- Carries one motor of a quadcopter. Datum: motor axis, x along the arm to the body.
- Motor: a pilot 15.8 mm across and 2 mm long, and four M4 screws on a 30 mm circle, at 45 degrees to x.
- Body: two flat plates clamp the root with M4 bolts at x = 244 and 275.
- The root butts against the opposite arm on the craft's centre plane, at x = 289.4. The arm stands 34 degrees off square to that plane.
- A wire cover has 2.1 mm pegs at (46, ±6.6). A 2.5 mm cable tie passes through at (30.5, ±10.3).
- A soft guard with the landing foot grips the arm's round end from below. Its seat is 61.7 mm across, for an end of 62 mm, and its wall has a gap 42 mm wide toward the body.
- Thrust: 27 N in a hover, 52 N peak, upward. A landing on one foot, 108 N, may break it.
- Crews replace it in the field; low price matters more than stiffness.
- 8,000 a year, for left and right places.

One shape for all four places keeps stock and price down. The arm is flat and symmetrical about its length except for the 34 degree mitre at the root, so turning it over makes the other hand. It is routed from 8 mm phenolic laminate.

The shank is 23 mm wide. At the outer bolt hole the peak stress is 52 × 244 / ((23 − 4.2) × 8² / 6) = 63 MPa, against about 100 MPa. 108 N would break it, at 131 MPa. Stiffness is the price paid: at 7 GPa the end rises 27 × 244³ / (3 × 7000 × 981) = 19 mm in a hover, to be proved in flight.

At the motor the arm widens to a 62 mm disc, with a 16 mm hole for the pilot. Three 11 mm holes lighten the disc where no screw sits. Peg and tie holes leave easy clearance.

CAD program (build123d, mm):

```python
"""Arm."""

import math
from build123d import *

MOTOR_X = 240
ARM_ANGLE = 34  # from the cross axis
ARM_T = 8
ARM_COS, ARM_SIN = math.cos(math.radians(ARM_ANGLE)), math.sin(math.radians(ARM_ANGLE))
M4_CLEAR = 4.2
ARM_W, ARM_PAD_D = 23, 62
ARM_FLARE = (66, 26, 17.5)  # starts, ends, half width at the pad
ARM_L = MOTOR_X / ARM_COS - 0.06  # left and right roots butt on the centre plane
ARM_BOLTS = (244, 275)  # from the motor's axis
ARM_SHAFT_HOLE = 16  # takes the motor's pilot
ARM_VENT_D, ARM_VENT_AT = 11, 21  # three holes lighten the motor pad
MOTOR_PCD = 30  # motor face: four M4 on a 30 mm circle
PEG_AT = 46
PEG_Y = 6.6
PEG_HOLE = 2.5
MOTOR_TIE_AT, MOTOR_TIE_Y, MOTOR_TIE_HOLE = 30.5, 10.3, 3.2  # through the arm, under the bell


def square(side, y=0):
    return [(sx * side / 2, y + sy * side / 2) for sx in (1, -1) for sy in (1, -1)]


def rounded(points, plane=Plane.XY):
    """A polygon from (x, y) or (x, y, corner radius)."""
    with BuildSketch(plane) as shape:
        with BuildLine():
            FilletPolyline([p[:2] for p in points], radius=[p[2] if len(p) > 2 else 0 for p in points], close=True)
        make_face()
    return shape.sketch


def holes(places, d):
    with Locations(*places):
        Cylinder(d / 2, 200, mode=Mode.SUBTRACT)


MOTOR_HOLES = square(MOTOR_PCD / math.sqrt(2))

start, end, half = ARM_FLARE
mitre = ARM_W / 2 * ARM_SIN / ARM_COS
with BuildPart() as arm:
    with BuildSketch() as outline:
        Circle(ARM_PAD_D / 2)
        add(rounded([(0, -half), (end - 2, -half), (start, -ARM_W / 2, 100), (ARM_L - mitre, -ARM_W / 2, 2), (ARM_L + mitre, ARM_W / 2, 2),
                     (start, ARM_W / 2, 100), (end - 2, half), (0, half)]))
        fillet(outline.vertices().filter_by_position(Axis.X, end - 2, end + 2), 8)
    extrude(amount=ARM_T)
    holes([(0, 0)], ARM_SHAFT_HOLE)
    holes([(0, ARM_VENT_AT), (-ARM_VENT_AT, 0), (0, -ARM_VENT_AT)], ARM_VENT_D)
    holes(MOTOR_HOLES + [(along, 0) for along in ARM_BOLTS], M4_CLEAR)
    holes([(PEG_AT, PEG_Y), (PEG_AT, -PEG_Y)], PEG_HOLE)
    holes([(MOTOR_TIE_AT, MOTOR_TIE_Y), (MOTOR_TIE_AT, -MOTOR_TIE_Y)], MOTOR_TIE_HOLE)

result = arm.part
```
